Two forks of a pallet stacker hang on upright ribs, and the lower ends of the two inner ribs have nothing between them. This part joins them, so that the heels keep their distance and stay parallel.

Distances count from the forks' front face, heights from the floor.

- The ribs' facing sides are 194 mm apart; the ribs are 25 mm thick structural steel.
- The heels reach from 146 to 14 mm behind the face. Below height 80 their rear edge slopes in, to 106 mm behind the face at height 22. A carriage plate closes the front from height 97 upward.
- Each rib has a round relief of R35, centred 14 mm behind the face at height 123. No joint may come near it.
- Sideways force: 1 kN, about 2% of the compression in a rib's lower half at rated load.

One per truck, 100 a year.

A force of 1 kN is small; what counts is that the heels can't turn toward each other. A flat plate laid between the ribs does that if it is long in the direction of travel.

It is a plain rectangle, 194 by 72 mm, laser-cut from 10 mm S355 to weld well with the ribs. The 194 fills the space between them and sets their distance during welding. The 72 leaves 30 mm to the carriage plate's back face and about 16 to the ribs' sloping rear edge, so both seams end in full rib material. Lying flat and low, with its underside at height 60, it stays under the relief. The direct stress is 1,000 / (10 × 72) = 1.4 MPa; the thickness serves the seams and the stiffness, not the strength. With no holes or bends, it can be fitted either way round.

The model, in OpenSCAD:

```openscad
// Heel tie.
//
// It lies as fitted: x = 0 is midway between the ribs, and y grows toward the fork tips, with the forks' front face at y = 634.
// z = 0 is the plate's underside, 60 above the floor.

$fn = 96;

fork_face = 634;
plate = 10;
leg_x = 190;
fork_w = 190;
clad_t = 2;
rib_out = fork_w / 2 - clad_t;
rib_y = 488;
face_t = 12;
face_y = fork_face - clad_t - face_t;

module panel(u0, u1, v0, v1) {
    translate([u0, v0])
        square([u1 - u0, v1 - v0]);
}

linear_extrude(height = plate)
    panel(rib_out - leg_x, leg_x - rib_out, rib_y + 30, face_y - 30);
```
